Three a year are needed of a holder that ties a block magnet to the sliding plate of an underwater latch. A coil beyond the plate's end pulls and pushes the magnet along x.
- Magnet: 15 (x) x 18 (y) x 20 (z), 41 g, brittle, epoxy coated. Its centre must lie at z = 0, the middle of the plate's thickness.
- Plate: 2 thick, with a window 15.2 (x) x 20.6 (y).
- Room: a well 26.6 wide in y, with its floor at z = -13 and its roof at z = 18. Nothing may drag on the floor while the plate slides 6 mm.
- Force on the magnet: up to 10 N along x, either way.
- Always flooded. The magnet must not leave the plate even if glue lets go.

Glue under water can't be trusted alone, so the shape does the holding. The cradle is a sleeve open at both ends in x. The magnet slides in, and once the sleeve hangs in the plate's window, the window's ends stand 0.1 from the magnet and shut it in. The 10 N then passes from magnet to plate directly, and the sleeve only carries weight.

It is 15 x 20.4 x 22.4, with a hole of 18.2 x 20.2, which leaves walls of 1.1. Shoulders 24 across and 2 thick rest on the plate's top face with 1.7 at each side. They start 1 above the middle, which puts the magnet's centre at z = 0. The underside ends at z = -11.2, 1.8 clear of the well's floor.

Sintered PA12 makes the thin sleeve and its shoulders in one piece without tooling, and it is non-magnetic. The sleeve's edges along x are chamfered 0.5 to enter the window.

CAD program (build123d, mm):

```python
"""Magnet cradle. The magnet slides in along x, and the ends of the plate's window then shut it in; z = 0 is the plate's middle."""

from build123d import *

LEAD = 0.5  # lead-in chamfer
PLATE_T = 2
MAGNET = (15, 18, 20)
MAGNET_WALL, SHOULDER = 1.2, (24, 2)  # a cradle round the magnet hangs in the plate's window by its shoulders: wide, thick
MAGNET_CRADLE = [size + 2 * MAGNET_WALL for size in MAGNET[1:]]
UP = (Align.CENTER, Align.CENTER, Align.MIN)

with BuildPart() as cradle:
    Box(MAGNET[0], *MAGNET_CRADLE)
    chamfer(cradle.edges().filter_by(Axis.X), LEAD)
    with Locations((0, 0, PLATE_T / 2)):
        Box(MAGNET[0], *SHOULDER, align=UP)
    Box(MAGNET[0], MAGNET[1] + 0.2, MAGNET[2] + 0.2, mode=Mode.SUBTRACT)

result = cradle.part
```
